- Lifts a satellite antenna clear of a robot's sensor beam.
- Below: a foot with a flat top, taken as datum, and an M12 thread 28 mm deep.
- Above: the antenna's seat, 233 mm over the datum, with a 5/8-11 UNC female thread 18 mm deep. The antenna weighs 180 g, and its middle is 11 mm above the seat.
- The antenna's cable plug hangs down beside the part, 14 mm from the axis at its nearest.
- Jolts of 3 g in any direction.
- Open air, all weathers.
- Number needed each year: 6.

Two male threads on one axis make this a lathe part. I use 20 mm bright bar in 6061-T6 and leave the body at bar size. That gives the antenna a shoulder 2 mm wide around its 15.9 mm thread, and passes the cable plug by 4 mm.

The body is 233 mm long, the distance between foot and seat. Below it a 20 mm stud carries M12; above it a 16 mm stud carries 5/8-11, so it ends 2 mm before the antenna's thread does. A 4 mm relief at each shoulder lets the faces meet fully.

The lower relief, 9.4 mm across, is the weakest section. At 3 g, antenna and stalk bend it with 2.0 N m, which is 2000/81.5 = 24.5 MPa. That is about a tenth of the yield, even if the shoulder gave no support.

CAD program (CadQuery, mm):

```python
"""Antenna stalk. M12 below, 5/8-11 UNC above."""

import cadquery as cq

PROFILE = 40
BEAM_Z = 1853
ANTENNA_Z = 2154
FOOT_H = 28
STALK_D = 20
STUD_D = 15.875
THREAD_RELIEF = 4
STALK_L = ANTENNA_Z - BEAM_Z - PROFILE - FOOT_H


STALK_PROFILE = [(4.8, -20), (6, -18.8), (6, -THREAD_RELIEF), (4.7, -THREAD_RELIEF), (4.7, 0), (STALK_D / 2, 0), (STALK_D / 2, STALK_L),
                 (6.4, STALK_L), (6.4, STALK_L + THREAD_RELIEF), (STUD_D / 2, STALK_L + THREAD_RELIEF), (STUD_D / 2, STALK_L + 14.5), (6.4, STALK_L + 16)]

stalk = (
    cq.Workplane("XZ")
    .polyline([(0, -20), *STALK_PROFILE, (0, STALK_L + 16)])
    .close()
    .revolve(360, (0, 0, 0), (0, 1, 0))
)

result = stalk
```
